Four flat arms of a quadcopter are clamped between a bottom plate of 2.5 mm phenolic laminate and this deck, which also carries the electronics, with live solder joints at 25 V some 3.5 mm above it. In mm from the centre line (x) and aft (y), M3 screws come up from below at (±29, -33), (±29.5, 55.5), (±15.25, -10.25) and (±15.25, 20.25) and must tighten here without a spanner above; M3 screws pass through into posts at (±15.2, -36.5), (±15.5, 36) and (±12, 89), and a video transmitter sits on M2 screws in a 25.5 square centred on (0, 64). Each rotor lifts up to 25 N, 116.5 mm beyond the front arm screws and 125.5 mm beyond the rear ones; the craft flies outdoors in dry weather, carbon and glass fibre are barred because students file the frame, and we build 400 a year.

The live joints above call for an insulator, and the fibre rule leaves phenolic laminate as the light choice. It is routed from 5 mm sheet.

Eight screws need threads that hold themselves. The holes there are 4.2 mm, for broaching nuts with a knurled shank 1.5 mm long. The shank is shorter than the sheet is thick, so it can't touch the arm, and the nut's head lies on top, where the screw pulls it tighter. The post holes are 3.2 mm and the transmitter's 2.2 mm, both clearance.

The outline spreads into ears round the arm screws and runs aft as a tongue to the tail posts. Two windows, one under the transmitter and one ahead of the electronics, save mass.

Strength sets the thickness. In 2 mm sheet I estimate 50 MPa beside a rear electronics screw, the long-term limit, at 14 to 21 N a rotor, which is 4 to 11 N short of the 25 N. The deck and the bottom plate bend together, so the stress here goes with t / (t³ + 2.5³): 4 mm sheet would reach the limit at 24 to 35 N, at worst still 1 N short, while the 5 mm sheet reaches it at 33 to 50 N. It weighs some 25 g more than 2 mm sheet would. The deck still needs a load test.

Bottom plate, arm and deck make 2.5 + 6 + 5 = 13.5 mm, so the screws through the arms into posts are M3 × 20; those into the tail posts are M3 × 12 and the transmitter's M2 × 12. The arm screws are M3 × 16 cut to 15, flush with their nuts, because the motor leads pass close above. The electronics screws are M3 × 35 cut to 33, to stay clear of the battery straps under the top plate.

The 5 mm sheet holds the frame's top plate 3 mm higher than 2 mm sheet would. I have asked for 3 mm more height in the two nose posts and the two camera plates, which reach up to it from the bottom plate, and for the motor leads to leave the arms about 7 mm farther out, so that they clear the deck's edge.

The part in CadQuery (millimetres):

```python
"""Middle plate."""

import cadquery as cq

MIDDLE_T = 5  # for the rotors' lift; 2 mm sheet would fall short
M3_CLEAR = 3.2
M2_CLEAR = 2.2
PRESS_HOLE = 4.2
FRONT_POST = (15.2, -36.5)
REAR_POST = (15.5, 36)
TAIL_POST = (12, 89)
FRONT_BOLT, REAR_BOLT = (29, -33), (29.5, 55.5)
STACK_Y, STACK_PITCH = 5, 30.5  # standard 30.5 mm stack, M3
VTX_Y, VTX_PITCH = 64, 25.5  # standard 25.5 mm transmitter pattern, M2
MIDDLE_EDGE = [(0, -41.5, 0), (19, -41.5, 10), (35, -39, 5.5), (35, -28.5, 5.5), (21.5, -19, 12), (21.5, 31, 20), (37, 56.5, 5.5), (28, 63.5, 5.5),
               (18, 58, 4), (18, 79, 20), (16, 93.5, 4), (7, 93.5, 3), (0, 91.5, 10)]
FRONT_WINDOW = (-26, 12, 10)
VTX_WINDOW = (VTX_Y, 15, 20)
WINDOW_R = 3


def both(*places):
    """Each place on the left side, and its twin on the right."""
    return [(side * x, y) for x, y in places for side in (1, -1)]


def square(y, pitch):
    return both((pitch / 2, y - pitch / 2), (pitch / 2, y + pitch / 2))


BOLTS = both(FRONT_BOLT, REAR_BOLT)
STACK = square(STACK_Y, STACK_PITCH)
VTX_HOLES = square(VTX_Y, VTX_PITCH)


def rounded(corners):
    """A polygon whose corners (x, y, radius) are rounded."""
    points = [c[:2] for c in corners]
    shape = cq.Sketch().polygon(points + points[:1])
    for x, y, radius in corners:
        if radius:
            shape = shape.reset().vertices(cq.selectors.NearestToPointSelector((x, y, 0))).fillet(radius)
    return shape.reset()


def symmetric(half):
    """The whole outline from its left half."""
    return rounded([c for c in half if c[0] or c[2]] + [(-x, y, r) for x, y, r in half[::-1] if x])


def window(y, width, length):
    return (
        cq.Workplane("XY", origin=(0, y, 0))
        .rect(width, length)
        .extrude(MIDDLE_T)
        .edges("|Z")
        .fillet(WINDOW_R)
    )


result = (
    cq.Workplane("XY")
    .placeSketch(symmetric(MIDDLE_EDGE))
    .extrude(MIDDLE_T)
    .cut(window(*VTX_WINDOW))
    .cut(window(*FRONT_WINDOW))
    .faces(">Z")
    .workplane(origin=(0, 0, 0))
    .pushPoints(BOLTS + STACK)
    .hole(PRESS_HOLE)
    .pushPoints(both(FRONT_POST, REAR_POST, TAIL_POST))
    .hole(M3_CLEAR)
    .pushPoints(VTX_HOLES)
    .hole(M2_CLEAR)
)
```
